Each side of a 16.5 kg quadcopter stands on a single leg, splayed outward by 21.5°, with a fore-and-aft skid at its foot. Measured up the leg from the skid's axis, a fitting of 25 mm bore holds it from 12.7 to 60 mm with a 4 mm cross pin at 45 mm, a tray bracket of the same bore grips it over 30 mm around 276 mm, and a 25.1 mm clamp socket takes it from 390 mm to a floor at 431.7 mm, with an M4 locating screw at 411.7 mm. A hard landing puts 324 N up through the skid's middle, or 162 N through its toe 282 mm ahead of the leg, and the 300 legs made each year live outdoors. The craft inspects hazardous areas, so static must drain from its frame through each leg to the skid; the socket is of aluminium and the lower fitting of carbon-filled, dissipative nylon.

Toe-first landing governs. It gives 162 N x 282 mm = 46 N m fore and aft, plus 23 N m from the splay at the socket's mouth, together about 51 N m. A 25 x 1 mm tube has a section modulus of 435 mm³, so the stress is 118 MPa. Drawn 6061-T6 yields at about 275 MPa, and the 1 mm wall is enough.

The piece is stock tube, sawn to 419 mm so that it reaches from seat to seat. Its outside keeps the drawn diameter, because all three neighbours clamp on it.

The two 4 mm pin holes are on the inboard and outboard sides, near the neutral axis for the fore-and-aft moment. The 4.2 mm hole for the locating screw lies inside the upper socket, beyond the most heavily bent section. Black anodising protects the surface, but over the whole tube it would insulate it from the socket and the lower fitting, and static would have no sure way to the ground. The top 42 mm and bottom 47 mm, which lie inside these two, are therefore masked from the anodising and given a conductive chromate conversion coat instead. The path needs the same on the neighbours' side: the socket's designer is asked to mask and coat its 25.1 mm bore over the full 42 mm, and the skid's designer the middle 72 mm of the skid, which the lower fitting grips.

CAD program (FreeCAD, mm):

```python
"""Leg tube. z runs up the leg from the tube's lower end, which lies 12.7 mm above the skid's axis; x points outboard."""

import math
import FreeCAD as App
import Part
from FreeCAD import Vector

PLATE_T = 2
FLOOR_Z = 436
X = Vector(1, 0, 0)
Y = Vector(0, 1, 0)
Z = Vector(0, 0, 1)
SKID_Z = 23
LEG_D, LEG_WALL, LEG_SPLAY = 25, 1, 21.5
LEG_SPAN = (FLOOR_Z - PLATE_T - SKID_Z) / math.cos(math.radians(LEG_SPLAY))
LEG_SEAT = -10
LEG_CLOCK_Z = -30
TEE_PIN_D = 4
TEE_PIN_Z = 45
LEG_L = 419
TEE_SEAT = LEG_SPAN + LEG_SEAT - LEG_L


def drill(at, along, d, depth):
    return Part.makeCylinder(d / 2, depth + 0.2, at - along * 0.2, along)


def tube(d, wall, length, holes):
    outer = Part.makeCylinder(d / 2, length, Vector(0, 0, 0), Z)
    bore = Part.makeCylinder(d / 2 - wall, length + 2, Vector(0, 0, -1), Z)
    piece = outer.cut(bore)
    for hole in holes:
        piece = piece.cut(drill(*hole))
    return piece


holes = [(Vector(0, -LEG_D / 2, LEG_L - LEG_SEAT + LEG_CLOCK_Z), Y, 4.2, 3)]
for s in (-1, 1):
    holes.append((Vector(s * LEG_D / 2, 0, TEE_PIN_Z - TEE_SEAT), X * -s, TEE_PIN_D, 3))

# Black anodised but for the top 42 mm and the bottom 47 mm, which are masked and conversion-coated to carry static to the skid
result = tube(LEG_D, LEG_WALL, LEG_L, holes)
Part.show(result)
```
